This bracket holds one end of a cart's push grip, the right-hand end seen from outside, on a flat steel side panel. The grip is a coated tube, 25.2 mm across at most, that runs level and parallel to the panel with its axis 49 mm out; measured from that axis and the tube's end, two M6 bolts enter the panel 27.5 and 71.5 mm below and 39.5 mm back along the tube, and a 4 mm pin crosses the tube square to the panel, 13.5 mm from its end. In the worst case this end alone takes a 400 N lift or a 300 N push, indoors, and 6,000 are made a year.

A curved arm that must carry 400 N, and of which 6,000 are made a year, suits a moulding in PA6 with 30% glass.

- **Arm.** It curves out and up from the foot to the tube. It is 22 mm wide and 32 mm deep, a shell with 3.2 mm walls and two cross ribs, open on the side that the tube comes from. At its root, 42.6 mm from the tube's axis, the lift gives 400 x 42.6 / 1,650 mm³, or about 10 MPa.
- **Socket.** A 30 mm boss takes the tube. The socket narrows to 25.2 mm at its floor, so the tube enters easily and ends up snug. The pin's hole is drilled through afterwards.
- **Foot.** It is 62 mm high and reaches 22 mm along the panel beside the arm, which leaves both bolts open to a driver. The 9.2 mm holes take steel sleeves, so the bolts clamp on steel and the nylon can't creep under them. But both bolts stand beside the arm, so the lift twists the foot. A foot 4.4 mm thick, with its middle 46.8 mm from the tube's axis, would see 3 x 400 x 46.8 / (62 x 4.4²), or up to 47 MPa in shear, where this nylon breaks at about 60 MPa once it has taken up moisture. That leaves too little in hand for a handle. So the foot is 6.4 mm thick, with its middle at 45.8 mm, and sees 3 x 400 x 45.8 / (62 x 6.4²), or about 22 MPa. It is twice as thick as the walls, so the mould is gated there, to go on packing the foot after the walls freeze. It asks the cart's designer for sleeves 6 mm long and M6 x 20 bolts: past the sleeve and its 1 mm flange, 13 mm is left for the panel and the nut.

The part in FreeCAD (millimetres):

```python
"""Bracket for the grip's right-hand end, seen from outside.

In the result, x points out from the panel, y up from the tube's axis
and z along the tube, whose end is at z = -28.5.
"""

import math

import FreeCAD as App
import Part
from FreeCAD import Vector

DRAFT = 0.6
GRIP_D = 25
GRIP_OUT = 49
ARM_CENTRE, ARM_R, ARM_W, BOSS_D, BRACKET_W, BRACKET_WALL = (12, -9), 40.5, 22, 30, 32, 3.2
ROOT = ARM_CENTRE[1] - ARM_R
FOOT_T, FOOT_H, FOOT_L, BOLT_AT, BOLT_PITCH, BOLT_SEAT, SEAT_D = 6.4, 62, 22, 11, 44, 6, 15  # bolted foot, thick enough for the lift's twist
SLEEVE_HOLE = 9.2
GRIP_PIN_D = 4
GRIP_PIN_AT = 15

EDGE_R = 5
SLOPE = math.tan(math.radians(DRAFT))
X, Z = Vector(1, 0, 0), Vector(0, 0, 1)
BOW = Vector(ARM_CENTRE[0], ARM_CENTRE[1], 0)
BOSS = Vector(GRIP_OUT, 0, 0)


def on_bow(radius, angle):
    return BOW + Vector(radius * math.cos(angle), radius * math.sin(angle), 0)


def wall_profile(foot, inward):
    """Drafted wall and its rounded top edge, rising from foot and leaning toward the angle inward."""
    lean = math.radians(DRAFT)
    direction = Vector(math.cos(math.radians(inward)), math.sin(math.radians(inward)), 0)
    centre_z = BRACKET_W - EDGE_R
    centre_in = centre_z * SLOPE + EDGE_R / math.cos(lean)

    def on_edge(angle):
        return (
            foot
            + direction * (centre_in + EDGE_R * math.cos(angle))
            + Z * (centre_z + EDGE_R * math.sin(angle))
        )

    start, end = math.pi - lean, math.pi / 2
    wall = Part.makeLine(foot, on_edge(start))
    rounding = Part.Arc(on_edge(start), on_edge((start + end) / 2), on_edge(end)).toShape()
    return Part.Wire([wall, rounding])


def planar_face(edges):
    return Part.Face(Part.Wire(Part.sortEdges(edges)[0]))


def arm():
    """The arm and its boss, solid, with the draft rounding the corners between them."""
    half = ARM_W / 2
    boss_r = BOSS_D / 2
    dx, dy = GRIP_OUT - ARM_CENTRE[0], -ARM_CENTRE[1]
    reach = math.hypot(dx, dy)

    def junction(radius):
        """Where an edge of the arm runs into the boss."""
        swing = math.acos((radius**2 + reach**2 - boss_r**2) / (2 * radius * reach))
        return math.atan2(dy, dx) - swing

    outer, inner = ARM_R + half, ARM_R - half
    outer_end = on_bow(outer, junction(outer))
    inner_end = on_bow(inner, junction(inner))

    # directions of the junctions, from the bow's centre and from the boss's
    outer_at = math.degrees(junction(outer))
    inner_at = math.degrees(junction(inner))
    boss_from = math.degrees(math.atan2(outer_end.y, outer_end.x - GRIP_OUT))
    boss_to = math.degrees(math.atan2(inner_end.y, inner_end.x - GRIP_OUT)) % 360

    lower = wall_profile(Vector(0, ROOT - half, 0), 90)
    upper = wall_profile(Vector(0, ROOT + half, 0), -90)
    straight = X * ARM_CENTRE[0]
    walls = [
        lower.extrude(straight),
        wall_profile(Vector(ARM_CENTRE[0], ROOT - half, 0), 90).revolve(BOW, Z, outer_at + 90),
        wall_profile(outer_end, outer_at + 180).revolve(outer_end, Z, boss_from - outer_at),
        wall_profile(outer_end, boss_from + 180).revolve(BOSS, Z, boss_to - boss_from),
        wall_profile(inner_end, boss_to + 180).revolve(inner_end, Z, inner_at + 180 - boss_to),
        wall_profile(inner_end, inner_at).revolve(BOW, Z, -90 - inner_at),
        upper.extrude(straight),
    ]

    def rim(z):
        return [
            edge
            for wall in walls
            for edge in wall.Edges
            if not edge.Degenerated and all(abs(v.Z - z) < 1e-6 for v in edge.Vertexes)
        ]

    bottom = Part.makeLine(lower.Vertexes[0].Point, upper.Vertexes[0].Point)
    top = Part.makeLine(lower.Vertexes[-1].Point, upper.Vertexes[-1].Point)
    faces = [face for wall in walls for face in wall.Faces]
    faces.append(planar_face(rim(0) + [bottom]))
    faces.append(planar_face(rim(BRACKET_W) + [top]))
    faces.append(planar_face(lower.Edges + upper.Edges + [bottom, top]))
    return Part.makeSolid(Part.makeShell(faces))


def drafted_block(x1, x2, width, height, draft):
    """Block on z = 0, centred on y, with an upright face at x1 and draft on the other sides."""
    inset = height * math.tan(math.radians(draft))
    block = Part.makeWedge(
        x1, 0, -width / 2, -width / 2 + inset, x1,
        x2, height, width / 2, width / 2 - inset, x2 - inset,
    )
    return block.rotated(Vector(), X, 90)


def foot(height, draft):
    return drafted_block(0, FOOT_T, FOOT_H, height, draft).translated(Vector(0, ROOT, 0))


def arm_hollow(floor):
    """Room inside the arm, running on into the boss."""
    half = ARM_W / 2 - BRACKET_WALL
    top_half = half - floor * SLOPE
    x = ARM_CENTRE[0]
    section = Part.Face(Part.makePolygon([
        Vector(x, ROOT - half, 0),
        Vector(x, ROOT + half, 0),
        Vector(x, ROOT + top_half, floor),
        Vector(x, ROOT - top_half, floor),
        Vector(x, ROOT - half, 0),
    ]))
    boss_at = math.degrees(math.atan2(-ARM_CENTRE[1], GRIP_OUT - ARM_CENTRE[0]))
    return section.extrude(X * -x).fuse(section.revolve(BOW, Z, 90 + boss_at))


def moulded_bracket():
    """Mirror image, as for the grip's other end: a ribbed shell, open toward the grip at z = 0."""
    floor = BRACKET_W - BRACKET_WALL
    boss = Part.makeCone(BOSS_D / 2, BOSS_D / 2 + BRACKET_W * SLOPE, BRACKET_W, BOSS)
    rib = drafted_block(ARM_R - ARM_W / 2 - 2, ARM_R + ARM_W / 2 + 2, 1.8, BRACKET_W, -DRAFT)
    ribs = [rib.rotated(Vector(), Z, angle).translated(BOW) for angle in (-80, -45)]
    hollow = arm_hollow(floor).cut(boss)
    for rib in ribs:
        hollow = hollow.cut(rib)
    hollow = hollow.cut(foot(BRACKET_W, -DRAFT))

    # the grip's socket, snug at its floor once the tube is coated
    socket = Part.makeCone(GRIP_D / 2 + 0.4, GRIP_D / 2 + 0.1, floor, BOSS)

    bracket = arm().multiFuse([
        foot(BRACKET_W, DRAFT),
        foot(FOOT_L, DRAFT).rotated(Vector(0, ROOT, 0), X, 180),
    ])
    bracket = bracket.cut(hollow).cut(socket)
    for y in (ROOT - BOLT_PITCH / 2, ROOT + BOLT_PITCH / 2):
        seat = Vector(BOLT_SEAT, y, -BOLT_AT)
        bracket = bracket.cut(Part.makeCylinder(SLEEVE_HOLE / 2, BOLT_SEAT + 1, seat, -X))
        bracket = bracket.cut(Part.makeCylinder(SEAT_D / 2, 2, seat, X))
    return bracket


def make_bracket():
    reach = BOSS_D / 2 + 1
    pin = Part.makeCylinder(
        GRIP_PIN_D / 2, 2 * reach, Vector(GRIP_OUT - reach, 0, GRIP_PIN_AT), X
    )
    return moulded_bracket().cut(pin).removeSplitter()


result = make_bracket().mirror(Vector(), Z)
Part.show(result)
```
